Lamps and cameras at the bow of an underwater vehicle sit behind a welded tube cage. Four of its members each form an upright in front that turns back over the top.

- The upright's foot is free, level with the equipment shelf. The top leg's axis is 533 mm higher.
- At the top, 200 mm behind the upright's axis, the member meets a horizontal aluminium tube, 38 mm in diameter, that runs across the vehicle.
- Horizontal 38 mm tubes join the upright from the sides, 24 and 327 mm above the foot, and on the outer two members also at 172 mm.
- It takes knocks from steelwork, and should let ropes slide off.
- The sea at 3,000 m must not be able to crush it.

80 are needed a year.

A single bend does the work of a welded corner and leaves nothing for a rope to catch on. The hoop is 38 × 3 mm round tube in 6061-T6, the same diameter as the tubes it meets, so every joint can be a plain saddle.

The bend has a centreline radius of 160 mm, about four tube diameters, which keeps the tube from flattening. It begins 373 mm above the foot, so every side tube meets straight tube. At the top about 40 mm remains between the bend and the axis of the cross tube.

That end is coped to 38 mm diameter and fits round the cross tube for welding. The weld would close it, so a 10 mm hole goes through both walls 34 mm from the cross tube's axis. Together with the open foot, it lets the sea fill the tube, and pressure stays equal inside and out.

The part in build123d (millimetres):

```python
"""Cage hoop."""

from build123d import *

AFT = (0, 1, 0)
AHEAD = (0, -1, 0)
ON_BASE = (Align.CENTER, Align.CENTER, Align.MIN)
BEAM = (75, 75, 6)
PLATE = 12.7
THIN_PLATE = 6.35
FLOOD_D = 10  # every tube floods and vents at both ends, or the sea would crush it
FOAM_Z = 1700
STEP_REACH = 310
NOSE_BEAM_Z = 1950
NOSE_BEAM_Y = -STEP_REACH - BEAM[0] / 2
SHELF_Z = NOSE_BEAM_Z + BEAM[1] + PLATE
FOAM_H = 845
FOAM_TOP = FOAM_Z + FOAM_H
CAGE_D, CAGE_WALL, CAGE_BEND, COPE_BACK = 38, 3, 160, 10
CAGE_Y = -548
CAGE_TOP = FOAM_TOP + THIN_PLATE + CAGE_D / 2


def hole(at, way, d, depth):
    with Locations(Plane(at, z_dir=way)):
        Cylinder(d / 2, depth, align=ON_BASE, mode=Mode.SUBTRACT)


HOOP_RISE = CAGE_TOP - SHELF_Z
HOOP_REACH = NOSE_BEAM_Y - CAGE_Y
corners = [(0, 0), (0, HOOP_RISE), (HOOP_REACH - COPE_BACK, HOOP_RISE)]
copes = [(HOOP_REACH, HOOP_RISE)]
floods = [(HOOP_REACH - 34, HOOP_RISE)]

with BuildPart() as tube:
    with BuildLine(Plane.XZ) as path:
        FilletPolyline(*corners, radius=CAGE_BEND) if len(corners) > 2 else Line(*corners)
    with BuildSketch(Plane((corners[0][0], 0, corners[0][1]))):
        Circle(CAGE_D / 2)
        Circle(CAGE_D / 2 - CAGE_WALL, mode=Mode.SUBTRACT)
    sweep(path=path.line)
    for x, z in copes:
        hole((x, -CAGE_D, z), AFT, CAGE_D, 2 * CAGE_D)
    for x, z in floods:
        hole((x, CAGE_D / 2, z), AHEAD, FLOOD_D, CAGE_D)

result = tube.part
```
